Two belt drives run in an open recess along the side of a robot's forearm. They need a removable cover against spatter, dust and splashes (IP54). Datum: the wrist axis, on the forearm's machined face; x runs forward.

- Opening: 64 mm high from x = −382, ending in an 82 mm circle round the datum. A foam seal, squeezed to 1.4 mm, lies in a 4.5 mm step round it.
- M4 threads, 10 mm deep: (−390, 0); x = −305, −162 and −58 at ±40 mm height; and six on a 97 mm circle at ±25°, ±75° and ±125° from forward.
- The face is 97 mm high, and ends in a 112 mm circle round the datum.
- At x = −350 a turning shaft stands 1 mm proud of the face. At the datum a 36 mm pulley flange turns 0.4 mm below it, and the end of its 10 mm shaft turns level with it.
- Low weight, since it rides on the arm.
- 400 a year.

A flat plate is enough: the cover seats on metal outside the seal, and the 13 given threads hold it down. 6061-T6 sheet is light and does not rust if spatter breaks the paint.

The outline is a 93 mm high strip, from x = −399 forward, joined to a 111 mm round end by 12 mm fillets. It stays just inside the forearm's edges, so nothing catches, and its outer edge has a 1.5 mm chamfer.

Thickness is 5 mm. The screw heads are sunk 3 mm and bear on the 2 mm beneath.

The shaft that stands 1 mm proud would rub on a plain plate, and so would the one that ends level with the face. Two round pockets on the inside, 42 mm across and 2.5 mm deep, clear the proud shaft by 1.5 mm, the level one by 2.5 mm and the pulley flange by 2.9 mm. The metal over them is still 2.5 mm thick. Laser cutting makes the outline without a tool.

The model, in FreeCAD:

```python
"""Belt cover. The wrist axis is at x = 650; z = 0 is the inside, which seats on the forearm, and z points outward."""

import math
import FreeCAD as App
import Part
from FreeCAD import Vector

FOREARM_L = 650
CLEAR = {3: 3.4, 4: 4.5, 5: 5.5, 6: 6.6, 8: 9, 10: 11, 16: 18}
SINK = {3: 6.5, 4: 8, 5: 10, 6: 11, 8: 14.5, 10: 18, 16: 28}
BELT_PITCH = 5
SMALL_PULLEY = 20


def cleared(places, bolt, depth, sunk):
    """Clearance holes from the faces that the heads bear on, which lie so deep in counterbores."""
    cuts = []
    for p in places:
        cuts.append(Part.makeCylinder(CLEAR[bolt] / 2, depth + sunk, p - Vector(0, 0, depth)))
        cuts.append(Part.makeCylinder(SINK[bolt] / 2, sunk, p))
    return cuts


HUB_R = 56
J6_BELT_L = 800
J6_MOTOR_X = FOREARM_L - (J6_BELT_L - BELT_PITCH * SMALL_PULLEY) / 2
BELT_COVER_BOLTS = [(260, 0), *((x, z) for x in (345, 488, 592) for z in (-40, 40)),
                    *((FOREARM_L + 48.5 * math.cos(math.radians(a)), 48.5 * math.sin(math.radians(a))) for a in (-125, -75, -25, 25, 75, 125))]
COVER_T = 5
BELT_COVER_CUTS = cleared([Vector(x, y, 2) for x, y in BELT_COVER_BOLTS], 4, 2, sunk=COVER_T - 2)
BELT_COVER_RELIEFS = [Part.makeCylinder(42 / 2, 2.5, Vector(x, 0, 0)) for x in (J6_MOTOR_X, FOREARM_L)]  # over the two shaft ends
BELT_COVER_EDGE = 1.5

# One flank of the plan: the rounded end corner, the straight side and the fillet into the hub
x0, half_w, r = 251, 46.5, 12
hub_r = HUB_R - 0.5
hub = Vector(FOREARM_L, 0, 0)
corner = Vector(x0 + r, -half_w + r, 0)
blend = Vector(FOREARM_L - math.sqrt((hub_r + r) ** 2 - (half_w + r) ** 2), -half_w - r, 0)
to_hub = (hub - blend).normalize()
lower = [
    corner + Vector(-r, 0, 0),
    corner + Vector(-1, -1, 0).normalize() * r,
    corner + Vector(0, -r, 0),
    blend + Vector(0, r, 0),
    blend + (to_hub + Vector(0, 1, 0)).normalize() * r,
    blend + to_hub * r,
]
upper = [Vector(p.x, -p.y, 0) for p in reversed(lower)]


def flank(p):
    return [Part.Arc(p[0], p[1], p[2]).toShape(),
            Part.LineSegment(p[2], p[3]).toShape(),
            Part.Arc(p[3], p[4], p[5]).toShape()]


plan = Part.Wire([
    *flank(lower),
    Part.Arc(lower[-1], hub + Vector(hub_r, 0, 0), upper[0]).toShape(),
    *flank(upper),
    Part.LineSegment(upper[-1], lower[0]).toShape(),
])

cover = Part.Face(plan).extrude(Vector(0, 0, COVER_T))
cover = cover.makeChamfer(BELT_COVER_EDGE, [e for e in cover.Edges if e.CenterOfMass.z > COVER_T - 0.01])
cover = cover.cut(BELT_COVER_RELIEFS + BELT_COVER_CUTS).removeSplitter()

result = cover
Part.show(result)
```
